A valve's hand drive has a hollow screw in which the head of a piston rod floats. The marker closes the screw's outer end, pushes the rod's head to shut the valve, and shows the user where the screw stands.

Datum: the screw's outer end face.
- Screw: 24 mm outside, M16x1.5 thread inside, 20.5 mm deep.
- Rod head: 14 mm diameter with a 0.3 mm chamfer. In air service it comes to 21 mm inside the datum, and 2 mm nearer with the stops set out; it must not touch.
- Rod: 9.95 mm, reaching past its head. If the pin between them shears, the rod must run on freely.
- Push: up to 7.6 kN.
- Guard tube round it: 25 mm inside, with a 7 mm slot and ticks at 0 and 8 mm outside the datum.
- Must be seen at a glance, in damp rooms, and come out with a screwdriver.

Turned 6061-T6 is strong enough for the push, and anodising gives it a lasting red.

The shank is 18 mm long. That leaves 3 mm to the rod's head in air service, and 1 mm with the stops set out. Its end meets the head on a ring from 10.5 to 13.4 mm: 7,600 / 54 = 140 MPa, about half the alloy's yield.

A 10.5 mm hole runs right through. The rod's tip enters it in normal use, and the whole rod can pass if the pin has sheared.

The head is 24 mm across, flush with the screw and 0.5 mm clear of the guard. It is 8 mm long, exactly the distance between the ticks, so the middle position is plain to see. The slot across the face is 2.7 mm wide and 3 mm deep, for a screwdriver with a 2.5 x 14 mm blade, which bears on 1.75 mm at each side of the hole. The blade for a 2 mm slot, 1.6 x 10 mm, would drop into the 10.5 mm hole. A relief under the head lets the thread run out so that the head seats square.

The part in FreeCAD (millimetres):

```python
"""Marker. The red plug of the jack screw; it pushes the rod's head, and lets the rod pass if the pin has sheared."""

import FreeCAD as App
import Part
from FreeCAD import Vector

JACK_D = 24
ROD_D = 10
MARKER_L = 8
MARKER_D = 16
MARKER_SHANK = 18


def turned(profile):
    """Revolves corners (radius, height) about Z."""
    # The seam is on +Y, where the slot opens the rim
    points = [Vector(0, radius, height) for radius, height in profile]
    face = Part.Face(Part.makePolygon(points + points[:1]))
    return Part.makeSolid(face.revolve(Vector(0, 0, 0), Vector(0, 0, 1), 360))


def block(xs, ys, zs):
    return Part.makeBox(xs[1] - xs[0], ys[1] - ys[0], zs[1] - zs[0], Vector(xs[0], ys[0], zs[0]))


JACK_R = JACK_D / 2
ROD_CLEAR = ROD_D + 0.5
MARKER_RELIEF, MARKER_SLOT = (MARKER_D / 2 - 1.1, -2.65), (2.7, 3)  # relief: floor radius, lower end; slot: width, depth, for a 2.5 x 14 blade
MARKER_PROFILE = [
    (MARKER_D / 2 - 1, -MARKER_SHANK),
    (MARKER_D / 2, 1 - MARKER_SHANK),
    (MARKER_D / 2, MARKER_RELIEF[1]),
    MARKER_RELIEF,
    (MARKER_RELIEF[0], 0),
    (JACK_R, 0),
    (JACK_R, MARKER_L - 0.5),
    (JACK_R - 0.5, MARKER_L),
]

marker = turned([(ROD_CLEAR / 2, -MARKER_SHANK), *MARKER_PROFILE, (ROD_CLEAR / 2, MARKER_L)])
marker = marker.cut(block((-MARKER_SLOT[0] / 2, MARKER_SLOT[0] / 2), (-JACK_D, JACK_D), (MARKER_L - MARKER_SLOT[1], MARKER_L)))

result = marker.removeSplitter()
Part.show(result)
```
